A track's drive hub turns on a fixed axle, and this cap holds its outer bearing in place. Take the bearing's outer face as zero. The bearing is a 6205, whose inner ring has a 25 mm bore and ends at about 33 mm diameter; its outer ring and the hub's nose turn, flush with zero. The axle ends 0.5 mm below zero and has an M12 thread 24 mm deep. An M12 × 35 bolt with a 2.5 mm washer clamps the cap at 25 Nm, about 10 kN. The track sprocket turns round the cap with a 46 mm eye, from 0.5 to 10 mm out. The place is muddy. Make 120 a year.

The cap stands still while everything round it turns, so it may touch only the inner ring. A 31 mm nose, 2 mm high, does that and holds the wider flange clear of the outer ring and the hub.

The flange is 44 mm across and runs in the sprocket's 46 mm eye. The 1 mm gap keeps stones and most of the mud off the bearing's seal.

The cap is 15 mm thick in all and stands 5 mm proud of the sprocket. With the washer it leaves 17 mm of the bolt in the axle's thread, about one and a half diameters, and the bolt doesn't reach the bottom. The bolt's hole is 13.5 mm.

The clamp force presses on the ring with about 60 MPa, which is easy for free-cutting steel. That steel suits a small part turned from bar. The outer edge has a 2 mm chamfer, and the cap is zinc plated.

CAD program (CadQuery, mm):

```python
"""Drive cap."""

import cadquery as cq

CLEAR = {3: 3.4, 4: 4.5, 5: 5.5, 6: 6.6, 8: 9, 10: 11, 12: 13.5, 16: 17.5}

DRIVE_CAP = 15

cap = (
    cq.Workplane("XZ")
    .polyline([
        (CLEAR[12] / 2, 0),
        (15, 0),
        (15.5, 0.5),
        (15.5, 2),
        (22, 2),
        (22, DRIVE_CAP - 2),
        (20, DRIVE_CAP),
        (CLEAR[12] / 2, DRIVE_CAP),
    ])
    .close()
    .revolve(360, (0, 0, 0), (0, 1, 0))
)

result = cap
```
